An omni wheel for a light robot has two rows of rollers, and each row is closed by two halves. This is the inner half; two identical ones meet back to back. Datum: the row's seam and axle, angles from a spoke, seen from the back.
- Rollers: five at 36 degrees + 72k, 13 mm across and 18.8 long, bore 2.2, on 2 x 24 mm pins. Pins lie in the seam, 23.5 from the axle.
- Row seams: 14.5 apart, staggered by 36 degrees.
- Outer half: 2.6 mm holes at radius 14, 216 and 288 degrees; pilots for 2.2 x 6.5 mm screws, heads 4.2 x 1.8, at radius 9.5, 78 and 318 degrees.
- Three M3 through bolts at radius 8, the first at 18 degrees.
- A 4.2 mm screw head passes the centre.
- Rolling radius 30; one roller bears 6.6 N.
- 8,000 a year.

With 8,000 identical pieces a year a mould pays, so this is an ABS shell with 1.6 mm walls. Its notches have two degrees of draft and its bosses one.

The first bolt is a quarter pitch from a spoke. Turn one body over about that bolt's line and its spokes land 36 degrees away, exactly the stagger, so one mould serves both rows. A peg and a hole on the back, 168 degrees to either side of the bolt, find each other in the same way. A 27 mm pad stands 0.75 mm proud and keeps the rows 1.5 mm apart. It is solid, so the wall there is 2.35 mm thick, not 1.6.

Half-round seats of 2.25 mm hold the pins, and ribs 25 mm apart stop their ends. The rim stops at 29 mm, so it stays off the floor when a loaded roller sinks by its 0.2 mm of play.

Screw heads sit in 4.6 mm wells, below the back. Ribs tie the three bolt bosses to the centre.

CAD program (CadQuery, mm):

```python
"""Omni wheel body. The inner half of a row. Two go back to back, one turned over about the line through the first bolt hole."""

import math
import cadquery as cq

WHEEL_D = 60
ROLLERS = 5  # in each row
ROLLER_D = 13
ROLLER_L = 18
CORE_NOSE, ROLLER_PLAY = 0.4, 0.5  # the core's ends stand out of the tread and take the drive's thrust
CORE_L = ROLLER_L + 2 * CORE_NOSE
ROLLER_R = (WHEEL_D - ROLLER_D) / 2
PIN_D = 2
SEAT_D, SEAT_L = 2.25, 25  # half-round seats in the notches' walls
STOP_T, STOP_W = 0.9, 4.5  # ribs that stop the pins' ends
ROW_T = 13
HALF_T = ROW_T / 2
ROW_PITCH = 14.5
RIM_R, RIM_HALF, RIM_EDGE = 29, 2.5, 1.2  # the spokes stay off the floor when a loaded roller sinks by its play
FACE_R, FACE_BLEND = 20, 10  # the flat face, from which the spokes thin toward the rim
NOTCH_W = CORE_L + ROLLER_PLAY
NOTCH_FLOOR, NOTCH_CORNER = 16.2, 17.7  # from the axle, at the middle and at the ends of a roller
NOTCH_DRAFT = 2
WALL, INSIDE_ROUND, ROOT_ROUND = 1.6, 0.5, 0.4
DRAFT, HOLE_DRAFT = 1, 0.6
CENTRE_HOLE = 4.5
BOLT_R = 8
BOLT_TURN = 90 / ROLLERS  # from a spoke: a row turned over about the first bolt is staggered by half a pitch
BOLT_HOLE = 3.2
CENTRE_BOSS = 7.2
BOLT_BOSS = 5.8
RIB = 1.2
PEG_D, PEG_H, PEG_HOLE = 2.4, 1.6, 2.6
PEG_R, PEG_ANGLES = 14, (216, 288)  # body to cover
BACK_PEG_R, BACK_PEG_TURN = 9.5, 168  # body to body
JOIN_R, JOIN_ANGLES = 9.5, (BOLT_TURN + 60, BOLT_TURN - 60)  # two screws from the body's back close each row
JOIN_HOLE = 2.4
JOIN_SINK_D = 4.6
JOIN_SEAT = 2
JOIN_BOSS = 7.4
SPACER_D = 27  # the pad on a body's back that keeps the rows apart


def polar(r, angle):
    return r * math.cos(math.radians(angle)), r * math.sin(math.radians(angle))


def lean(height, angle=DRAFT):
    return height * math.tan(math.radians(angle))


def cones(r1, r2, height, points, z=0):
    """Upright cones that stand at the given points, at height z."""
    return cq.Workplane("XY").newObject(
        [cq.Solid.makeCone(r1, r2, height, cq.Vector(x, y, z)) for x, y in points]
    )


def cored(d, depth, points, draft=HOLE_DRAFT):
    """Moulded holes from z = 0 up, of diameter d at their far end."""
    return cones(d / 2 + lean(depth, draft), d / 2, depth, points)


def at_rollers(tool):
    """Copies of a tool on the x axis, one for each roller."""
    return cq.Workplane("XY").newObject(
        [
            shape.rotate(cq.Vector(0, 0, 0), cq.Vector(0, 0, 1), (i + 0.5) * 360 / ROLLERS)
            for i in range(ROLLERS)
            for shape in tool.vals()
        ]
    )


def notch(wall):
    """The room for one roller, on the x axis, grown by wall."""
    side, out = NOTCH_W / 2 + wall, WHEEL_D / 2 + 2
    corner, floor = NOTCH_CORNER - wall * 0.8, NOTCH_FLOOR - wall
    floor_r = (side**2 + (corner - floor) ** 2) / (2 * (corner - floor))

    def outline(grow):
        y = side + grow
        x = floor + floor_r - math.sqrt((floor_r + grow) ** 2 - y**2)
        return (
            cq.Sketch()
            .segment((x, -y), (out, -y))
            .segment((out, -y), (out, y))
            .segment((out, y), (x, y))
            .arc((x, y), (floor - grow, 0.0), (x, -y))
            .assemble()
            .vertices("<X")
            .fillet(0.3 + wall + grow)
            .reset()
        )

    far = outline(lean(ROW_T, NOTCH_DRAFT)).moved(cq.Location(cq.Vector(0, 0, ROW_T)))
    return cq.Workplane("XY").placeSketch(outline(0), far).loft()


def creases(part):
    """The sharp edges of a part, but for those in its seam at z = 0."""
    shape = part.val()

    def sharp(edge):
        middle = edge.positionAt(0.5)
        if middle.z < 0.01:
            return False
        sides = [face.normalAt(middle) for face in edge.ancestors(shape, "Face").Faces()]
        return math.degrees(sides[0].getAngle(sides[-1])) > 15

    return part.edges().filter(sharp)


def half_row(wall=0):
    """Half a row, from its seam at z = 0: a disc that thins to the rim, with five spokes. With wall: the room inside it."""
    rim, top = RIM_R - wall, HALF_T - wall
    shoulder = RIM_HALF - 0.7 * wall
    edge = (rim - lean(shoulder, NOTCH_DRAFT), shoulder)
    blend = (FACE_R - 0.2 * wall, top)
    section = (
        cq.Sketch()
        .polygon([(0, 0), (rim, 0), edge, blend, (0, top), (0, 0)])
        .vertices(cq.selectors.NearestToPointSelector((*edge, 0)))
        .fillet(RIM_EDGE - wall / 2)
        .reset()
        .vertices(cq.selectors.NearestToPointSelector((*blend, 0)))
        .fillet(FACE_BLEND - wall)
        .reset()
    )
    form = (
        cq.Workplane("XZ")
        .placeSketch(section)
        .revolve(360, (0, 0, 0), (0, 1, 0))
        .cut(at_rollers(notch(wall)))
    )
    if wall:
        form = creases(form).fillet(INSIDE_ROUND)
    return form


def half_shell(skin, bosses):
    """Hollows skin, leaving the pins' stops and the given bosses."""
    room = creases(half_row(WALL).cut(bosses)).fillet(ROOT_ROUND)
    grow = 2 * lean(HALF_T)
    stops = (
        cq.Workplane("XY", origin=(ROLLER_R + STOP_W / 2 - PIN_D / 2 - STOP_T / 2, (SEAT_L + STOP_T) / 2, 0))
        .slot2D(STOP_W, STOP_T)
        .workplane(offset=HALF_T)
        .slot2D(STOP_W + grow, STOP_T + grow)
        .loft()
        .mirror("XZ", union=True)
    )
    room = room.cut(at_rollers(stops))
    seat = cq.Workplane("XZ", origin=(ROLLER_R, 0, 0)).circle(SEAT_D / 2).extrude(SEAT_L / 2, both=True)
    return skin.cut(room).cut(at_rollers(seat))


def body_outside():
    """Half a row with the pad and the peg that meet the other body, and two wells for screw heads."""
    well = ROW_PITCH / 2 - JOIN_SEAT
    pad = cones(SPACER_D / 2, SPACER_D / 2 - 0.3, ROW_PITCH / 2 - HALF_T, [(0, 0)], HALF_T)
    peg = cones(
        PEG_D / 2, PEG_D / 2 - 0.1, PEG_H, [polar(BACK_PEG_R, BOLT_TURN + BACK_PEG_TURN)], ROW_PITCH / 2
    )
    wells = cones(
        JOIN_SINK_D / 2, JOIN_SINK_D / 2 + lean(well), well, [polar(JOIN_R, a) for a in JOIN_ANGLES], JOIN_SEAT
    )
    return half_row().union(pad).union(peg).cut(wells)


def boss(d, points):
    """Round bosses, which grow toward the face by their draft."""
    return cones(d / 2, d / 2 + lean(HALF_T), HALF_T, points)


back = ROW_PITCH / 2
bolts = [polar(BOLT_R, BOLT_TURN + 120 * i) for i in range(3)]
joins = [polar(JOIN_R, a) for a in JOIN_ANGLES]
pegs = [polar(PEG_R, a) for a in PEG_ANGLES]

# a bolt's boss and the rib that ties it to the centre, along -x
rib_top = RIB + lean(HALF_T)
arm = (
    cq.Workplane("YZ")
    .polyline([(-RIB, 0), (RIB, 0), (rib_top, HALF_T), (-rib_top, HALF_T)])
    .close()
    .extrude(-BOLT_R)
    .union(boss(BOLT_BOSS, [(-BOLT_R, 0)]))
)
bosses = boss(CENTRE_BOSS, [(0, 0)]).rotate((0, 0, 0), (0, 0, 1), BOLT_TURN)
for i in range(3):
    bosses = bosses.union(arm.rotate((0, 0, 0), (0, 0, 1), BOLT_TURN + 180 + 120 * i))
bosses = bosses.union(boss(JOIN_BOSS, joins)).union(boss(PEG_D + 0.6, pegs))

result = (
    half_shell(body_outside(), bosses)
    .union(cones(PEG_D / 2 - 0.1, PEG_D / 2, PEG_H, pegs, -PEG_H))
    .cut(cored(PEG_HOLE, back, [polar(BACK_PEG_R, BOLT_TURN - BACK_PEG_TURN)]))
    .cut(cored(CENTRE_HOLE, back, [(0, 0)]))
    .cut(cored(BOLT_HOLE, back, bolts))
    .cut(cored(JOIN_HOLE, JOIN_SEAT, joins))
)
```
